At the foot of each lift post on a field rover, an 8 mm pin passes through a forked aluminium foot and clamps it to the frame. Something has to fill the fork, or the clamp bends its thinner leg.

- Fork gap: 14.00 mm between flat faces.
- Fork legs: 6061-T6, 30 mm wide; the thinner is 4 mm thick and 26 mm long from the pin to its root.
- Clamp force: 6 kN along the pin.
- It must slide into the gap by hand before the pin goes in.
- Rain and mud, with no upkeep.
- 200 a year.

The piece is a plain spacer in compression, so I turn it from 303 bar, which cuts freely and doesn't rust. Aluminium would carry the load too.

Its length is 13.95, which leaves 0.05 to slide it in. Closing that gap bends the 4 mm leg with 3 x 69,000 x 160 x 0.05 / 26³ = 94 N, a small part of the clamp.

The bore is 8.2, free on the pin. The outside is 12, with 0.3 chamfers that keep burrs off the fork's faces. The end face is then 11.4 across with 49 mm² of area, and 6,000 / 49 = 122 MPa presses on the aluminium. 6061-T6 yields at about 275, so the legs don't dent.

CAD program (build123d, mm):

```python
"""Fork sleeve."""

from build123d import *

FORK_FROM = -9
FORK_TO = 5


def outline(points, plane=Plane.XY):
    """A face through corners (a, b) or (a, b, radius)."""
    with BuildSketch(plane) as sketch:
        with BuildLine():
            Polyline(*[p[:2] for p in points], close=True)
        make_face()
        for p in points:
            if len(p) > 2:
                fillet(sketch.vertices().sort_by_distance((*p[:2], 0))[0], p[2])
    return sketch.sketch


def section(points):
    """The half section (radius, z) of a round piece."""
    return outline(points, Plane.XZ)


def sleeve_profile(bore, d, length, edge=0.3):
    return [(bore / 2, 0), (d / 2 - edge, 0), (d / 2, edge), (d / 2, length - edge), (d / 2 - edge, length), (bore / 2, length)]


FORK_SLEEVE = (8.2, 12, FORK_TO - FORK_FROM - 0.05)
profile = sleeve_profile(*FORK_SLEEVE)

with BuildPart() as piece:
    revolve(section(profile), Axis.Z)

result = piece.part
```
